Background: an orthosis knee is a fork round a swinging lever, closed by a cover. We need its axle. Distances run outward from the joint's inner face.
- 0 to 4: aluminium back plate, bored 11. A recess on its inner face, 12.1 x 15.4 and 1 deep, is there to stop rotation.
- 4.5 to 12.5: bronze bushing of the swinging lever, bore 11.00. Play should be 0.05 to 0.1.
- 13.05 to 16.4: eye of the hydraulic housing, bored 11. The cover must not clamp this eye.
- Above that: the cover, held by an M6 countersunk screw on the axis.
- Load on the bushing: 4.6 kN at each step, up to 12.8 kN in a stumble.
- Nothing may stand out on the leg's side. Sweat.
- 300 a year.

The cover's screw needs a thread on the axis, so axle and nut become one piece: a sleeve tapped M6 right through, turned from 420 stainless and hardened to run against bronze.

The diameter is 10.93 mm, for 0.07 of play in the bushing. Supported in the back plate and the eye about 12 mm apart, with the load spread over 8 mm, it sees roughly 12,800 x 2.05 = 26,200 N mm in a stumble. On the hollow section's 116 mm³ that is about 225 MPa, so the thread through the middle costs nothing that matters.

The head is 15 mm across and 1 mm thick, with two flats 12 apart. It lies flush in its recess and can't turn while the screw is tightened.

Length is 16.55 mm, 0.15 beyond the eye. The cover therefore seats on the axle's end and leaves the eye unclamped.

The part in FreeCAD (millimetres):

```python
"""Knee bearing nut."""

import FreeCAD as App
import Part
from FreeCAD import Vector

AXLE_PLAY = 0.07
AXLE_D = 11
NUT_HEAD = 15
NUT_FLATS = 12
NUT_HEAD_T = 1
TONGUE_Z = 16.4
AXLE_END = TONGUE_Z + 0.15  # the cover seats on the axle, clear of the housing's eye, which ends at TONGUE_Z


def turned_from(*profile):
    """A round piece about Z, from the (radius, height) corners of its half section."""
    points = [Vector(r, 0, z) for r, z in profile]
    section = Part.Face(Part.makePolygon(points + points[:1]))
    return section.revolve(Vector(0, 0, 0), Vector(0, 0, 1), 360)


length = AXLE_END

shank = (AXLE_D - AXLE_PLAY) / 2
nut = turned_from((3, 0), (NUT_HEAD / 2, 0), (NUT_HEAD / 2, NUT_HEAD_T), (shank, NUT_HEAD_T), (shank, length - 0.3), (shank - 0.3, length), (3, length))
nut = nut.common(Part.makeBox(NUT_FLATS, 20, 40, Vector(-NUT_FLATS / 2, -10, -20)))

result = nut
Part.show(result)
```
